- Closes a service opening in the underside of a drone's left wing, and carries the aileron servo.
- Datum: the point where the servo's shaft, which lies along the span in the wing's chord plane, crosses the mounting face of its lugs.
- Opening: 78 mm along the span, 66 mm fore and aft, corners of 6 mm radius. Its centre is 3 mm inboard and 10 mm ahead of that point. The skin is 0.5 mm thick and gently curved.
- Ledges just inside the opening carry M3 threads on 67 × 52 mm. They leave 56 × 61 mm free between them, centred in the opening.
- Servo: 20 mm wide, 40 mm long, with lug holes on 48 × 10 mm for 2.9 mm tapping screws. Its shaft is 10 mm from its rear end; the holes are centred on its length.
- Its 30 mm arm points down through the cover, 15 mm outboard of the lugs, and swings ±20°.
- Peak torque: 2.5 N m, or 83 N at the arm's end.
- Rain. 60 a year.

I want the servo to come out with its cover, so that it can be changed on the bench. The cover therefore has two posts that rise into the wing, one at each end of the servo, and the lugs are screwed to their sides. Each post is 8 × 8.8 mm, with 2.3 mm pilot holes 8 mm deep, in which the tapping screws cut their own thread. Sintered PA12 lets posts and curved plate be one piece. The plate is about 1 mm thick at its edge and 4 mm between the ledges, follows the wing's surface and stands 0.4 mm proud of it. It is 0.5 mm smaller than the opening all round. An 8 × 26 mm slot lets the arm swing, and four 3.4 mm holes take the cover's screws.

A plain 1 mm plate would be too thin for the servo's peak load. The 83 N at the arm's end act 15 mm below the plate, and their 1.25 N m pull at one of the posts, which are 49 mm apart, with 25 N. That post stands midway between two screws 67 mm apart, on its half of the plate, 32 × 1 mm. With a modulus of 1,700 MPa and clamped ends, the beam formula gives a bend of about 9 mm, so the servo would tilt instead of holding the aileron. So a pad of 54 × 59 × 3 mm on the inner face, centred in the opening and cut through by the slot, thickens the plate to 4 mm between the ledges. It clears them by 1 mm all round and leaves 0.6 mm under the servo. Four times as thick, the plate is 64 times as stiff. Even if the 6.5 mm of thin plate between pad and screws gave way like hinges, which makes the bend four times as large, it would be 4 × 9 / 64 = 0.6 mm; the thin ends and the slot add about 0.4 mm. With 1 mm at one post, the servo tilts by about 1° at its peak torque.

The part in CadQuery (millimetres):

```python
"""Left servo cover.

It is drawn in its place in the wing: X runs outboard from the wing's root, Y aft, Z up from the chord plane.
The brief's datum lies at (1115.7, 163.1, 0). The servo's shaft and the opening are turned 4.1 degrees from X, forward at their outboard end, to lie along the aileron's hinge.
"""

import math
import cadquery as cq

GLUE = 0.15  # bond line
CLEAR = {2: 2.4, 3: 3.4, 4: 4.5, 5: 5.5}  # clearance holes
PANEL = 1678
ROOT_CHORD, TIP_CHORD, ROOT_LE, TIP_LE = 340, 270, 23, -27
THICKNESS = 0.14
CAMBER = 0.014
WING_SKIN = 0.5
FLAP = 60
FLAP_HALF = 9
EDGE_HALF = 1
LAND = 14
SERVO_S = 1120
SERVO_AHEAD = 60
LINK_X = 15
SERVO_OPENING, COVER_PROUD = (-3, -10, 78, 66), 0.4  # its middle from the servo's shaft, length, width
COVER_PAD = (3.5, 8.5, 3)  # it stiffens the cover between the ledges: distance from the opening's edge, how much more at the ends, thickness


def corners(length, width):
    return [(i * length / 2, j * width / 2) for i in (1, -1) for j in (1, -1)]


def curve(points, start, end):
    ends = [start.normalized() * (points[1] - points[0]).Length, end.normalized() * (points[-1] - points[-2]).Length]
    return cq.Edge.makeSpline(points, tangents=ends, parameters=list(range(len(points))), scale=False)


def inset(points, ways, square_to, wall):
    """Points of a section, moved inward in their plane by the wall."""
    return [p + way.cross(square_to).normalized() * wall for p, way in zip(points, ways)]


WING_SERVO = {"width": 20, "back": 10, "front": 30, "holes": (10, 48)}


def foil(chord, v):
    """The wing section's upper and lower height, v behind the leading edge. It ends in a straight wedge."""
    wedge = lambda v: EDGE_HALF + (chord - v) * (FLAP_HALF - EDGE_HALF) / FLAP
    naca = lambda u: 5 * THICKNESS * chord * (0.2969 * u ** 0.5 - 0.126 * u - 0.3516 * u ** 2 + 0.2843 * u ** 3 - 0.1015 * u ** 4)
    curved = chord - FLAP - LAND
    if v >= curved:
        return wedge(v), -wedge(v)
    u = v / curved
    half = naca(v / chord) + (wedge(curved) - naca(curved / chord)) * u
    camber = CAMBER * chord * 6.75 * u * (1 - u) ** 2
    return camber + half, camber - half


def foil_points(chord, length, count=11):
    """(v, z) from the upper side at length, round the nose, to the lower side at length."""
    steps = [length * (k / count) ** 2 for k in range(count + 1)]
    return [(v, foil(chord, v)[0]) for v in steps[::-1]] + [(v, foil(chord, v)[1]) for v in steps[1:]]


def chord_at(s):
    """Leading edge and chord."""
    return ROOT_LE + (TIP_LE - ROOT_LE) * s / PANEL, ROOT_CHORD + (TIP_CHORD - ROOT_CHORD) * s / PANEL


def hinge_y(s):
    return sum(chord_at(s)) - FLAP


HINGE_SWEEP = math.degrees(math.atan2(hinge_y(0) - hinge_y(PANEL), PANEL))
WEB_DRAFT = 0.25


def hinge_place(s):
    """X runs along the hinge line, in the chord's plane."""
    return cq.Location((s, hinge_y(s), 0), (0, 0, 1), -HINGE_SWEEP)


def wing_section(s, wall=0.0):
    """The closed box from the leading edge to the rear web."""
    nose, chord = chord_at(s)
    points = [cq.Vector(s, nose + v, z) for v, z in foil_points(chord, chord - FLAP - LAND, 12)]
    slope = (FLAP_HALF - EDGE_HALF) / FLAP
    ways = [cq.Vector(0, -1, slope), *(b - a for a, b in zip(points, points[2:])), cq.Vector(0, 1, slope)]
    points = inset(points, ways, cq.Vector(-1, 0, 0), wall)
    web = hinge_y(s) - wall
    top = cq.Vector(s, web - WEB_DRAFT, points[0].z - (web - WEB_DRAFT - points[0].y) * slope)
    rear = [points[-1], cq.Vector(s, top.y, -top.z), cq.Vector(s, web, 0), top, points[0]]
    return cq.Wire.assembleEdges(
        [curve(points, ways[0], ways[-1]), *(cq.Edge.makeLine(a, b) for a, b in zip(rear, rear[1:]))]
    )


def wing_box(wall=0.0):
    return cq.Workplane(obj=cq.Solid.makeLoft([wing_section(s, wall) for s in (-20, PANEL + 20)], True))


SERVO_BAY = cq.Plane(hinge_place(SERVO_S) * cq.Location((0, -SERVO_AHEAD, 0)))
WING_SERVO_AT = cq.Plane(SERVO_BAY.origin, cq.Vector(0, 0, -1), SERVO_BAY.xDir)


def servo_opening(depth, play=0.0, narrower=0.0):
    """A block that fills the opening, from the chord's plane down."""
    x, y, length, width = SERVO_OPENING
    return (
        cq.Workplane(SERVO_BAY)
        .center(x, y)
        .rect(length + 2 * (play - narrower), width + 2 * play)
        .extrude(-depth)
        .edges("|Z")
        .fillet(2 if narrower else 6)
    )


def skin_hole(start, shape):
    """A screw's hole, square to the skin below start."""
    line = cq.Edge.makeLine(start, start - cq.Vector(0, 0, 100))
    point = min((v.Center() for v in line.intersect(shape.val()).Vertices()), key=lambda p: p.z)
    skin = max(shape.val().Faces(), key=lambda f: f.Area())
    normal = skin.normalAt(point)
    if normal.z > 0:
        normal = normal * -1
    return cq.Solid.makeCylinder(CLEAR[3] / 2, 6, point - normal * 4, normal)


def make_servo_cover():
    """It lies in the lower skin and carries the servo on two posts, so that both come out together."""
    s = WING_SERVO
    inside = wing_box(WING_SKIN + GLUE - 0.03)
    cover_face = wing_box(-COVER_PROUD)

    pad = servo_opening(40, -COVER_PAD[0], COVER_PAD[1]).cut(inside.translate((0, 0, COVER_PAD[2])))
    posts = (
        cq.Workplane(SERVO_BAY)
        .workplane(offset=-40)
        .pushPoints([(-8, -s["front"] - 9), (-8, s["back"] + 0.2)])
        .box(8, 8.8, 40 + s["width"] / 2 - 1, centered=False)
    )
    cover = servo_opening(50, -0.5).cut(inside).union(pad).union(posts).intersect(cover_face)

    servo_screws = (
        cq.Workplane(WING_SERVO_AT)
        .center(0, (s["back"] - s["front"]) / 2)
        .rarray(*s["holes"], 2, 2)
        .circle(2.3 / 2)
        .extrude(-8)
    )
    link_slot = cq.Workplane(SERVO_BAY).center(LINK_X, 0).box(8, 26, 200)
    cover = cover.cut(servo_screws).cut(link_slot)

    x, y, length, width = SERVO_OPENING
    for dx, dy in corners(length - 11, width - 14):
        start = SERVO_BAY.toWorldCoords((x + dx, y + dy, 0))
        cover = cover.cut(cq.Workplane(obj=skin_hole(start, cover_face)))
    return cover


result = make_servo_cover()
```
